This panel closes the back of a benchtop instrument and comes off when a technician changes the circuit board. It bears only handling. Positions are (x,z), from the centreline, rightward seen from behind, and up from the bench; y runs forward from the panel's outer face.

- M5 clip nuts at x ±170, z 50, 151, 252, outer faces at y 1.5.
- Case: 360 wide, lower corners 25 radius, underside z 15; its floor starts at y 6.
- Feet: 30 across, at x ±130, y 22, below the floor.
- Two hinges, 40.4 wide, at x ±118.5, from z 234 up; they stay on.
- Lid's flange: from z 261 up.
- Sockets: x −148 to −66, z 143 to 156.
- Hose coupler: 46 boss at (−54.5,56).
- Fan, 60 × 60 × 15: 57 opening at (−14.5,143), blowing out, rated 28 m³/h in free air. Fingers must not reach it.
- The wall behind has an opening at (−158.5,211.5).

It is wiped with 70% ethanol. Plan for 400 a year.

Since the panel bears only handling, 1.5 mm aluminium is enough. It is laser-cut, bent once and powder-coated, so the many openings need no tooling.

It has to come off with the hinges in place, so two notches 44 mm wide, open at the top, leave 1.8 mm on each side of them. The six screw holes are 6 mm for M5, and that play takes up errors between the nuts.

The vent is 51 holes of 4.7 mm, too small for a finger. Together they open 885 mm², so the fan's full 28 m³/h would leave at about 9 m/s (0.0078/0.000885). That speed alone takes 46 Pa (0.6 × 8.8²), and a fan of this size commonly builds up only about 40 Pa, with no flow at all, so clearly less than 28 m³/h will leave. The cooling must be reckoned with the flow measured through this vent. Webs of 1.6 mm remain between the rings.

The case's floor starts 6 mm in from the back. A lip at the panel's lower edge reaches 12 mm forward beneath it and covers that gap; it is cut away round the feet. One 90 × 20 mm window shows all the sockets. The coupler has a 63 mm hole, and there is a 5 × 25 mm slot at the left.

CAD program (CadQuery, mm):

```python
"""Rear panel."""

import cadquery as cq

T = 2  # the case's sheet; the panel's is PANEL_T, and its bend has an inside radius of one thickness
UNDER = 15
WALL_TOP = 260
PANEL_T, PANEL_HALF, PANEL_LOW, PANEL_R, LIP_HALF = 1.5, 178.5, 13, 21, 155
PANEL_SCREWS = [(x, z) for x in (-170, 170) for z in (50, 151, 252)]
FEET = [(x, 22) for x in (-130, 130)] + [(-130, 245), (130, 375)]
SLOT, WINDOW, VENT, COUPLER = (-158.5, 211.5), (-107.5, 148.5), (-14.5, 143), (-54.5, 56)
VENT_PITCH = 6.3
VENT_HOLE = 4.7
HINGE_XS = (-118.5, 118.5)

panel = (
    cq.Workplane("XZ")
    .moveTo(0, (PANEL_LOW + WALL_TOP) / 2)
    .rect(2 * PANEL_HALF, WALL_TOP - PANEL_LOW)
    .extrude(-PANEL_T)
    .edges("|Y")
    .edges("<Z")
    .fillet(PANEL_R)
)

reliefs = (  # reliefs beside the lip
    cq.Workplane("XZ")
    .moveTo(0, PANEL_LOW)
    .rect(2 * (LIP_HALF + PANEL_T), 10)
    .extrude(-PANEL_T)
)
hinges = (
    cq.Workplane("XZ")
    .pushPoints([(x, WALL_TOP) for x in HINGE_XS])
    .rect(44, 57)
    .extrude(-PANEL_T)
    .edges("|Y")
    .fillet(4)
)
slot = cq.Workplane("XZ").moveTo(*SLOT).rect(5, 25).extrude(-PANEL_T)
window = (
    cq.Workplane("XZ")
    .moveTo(*WINDOW)
    .rect(90, 20)
    .extrude(-PANEL_T)
    .edges("|Y")
    .fillet(3)
)
coupler = cq.Workplane("XZ").moveTo(*COUPLER).circle(63 / 2).extrude(-PANEL_T)
screws = cq.Workplane("XZ").pushPoints(PANEL_SCREWS).circle(6 / 2).extrude(-PANEL_T)

vent = cq.Workplane("XZ", origin=(VENT[0], 0, VENT[1])).circle(VENT_HOLE / 2)
for ring in range(1, 5):
    vent = vent.polarArray(ring * VENT_PITCH, -90, 360, 5 * ring).circle(VENT_HOLE / 2)
vent = vent.extrude(-PANEL_T)

for opening in (reliefs, hinges, slot, window, coupler, screws, vent):
    panel = panel.cut(opening)

lip = (
    cq.Workplane("YZ")
    .workplane(offset=-LIP_HALF)
    .moveTo(0, 20)
    .lineTo(0, PANEL_LOW + 2 * PANEL_T)
    .tangentArcPoint((2 * PANEL_T, PANEL_LOW), relative=False)
    .lineTo(12, PANEL_LOW)
    .lineTo(12, PANEL_LOW + PANEL_T)
    .lineTo(2 * PANEL_T, PANEL_LOW + PANEL_T)
    .tangentArcPoint((PANEL_T, PANEL_LOW + 2 * PANEL_T), relative=False)
    .lineTo(PANEL_T, 20)
    .close()
    .extrude(2 * LIP_HALF)
)
feet = (  # the lip clears the feet
    cq.Workplane("XY", origin=(0, 0, UNDER))
    .pushPoints(FEET[:2])
    .circle(31 / 2)
    .extrude(-T)
)

result = panel.union(lip).cut(feet)
```
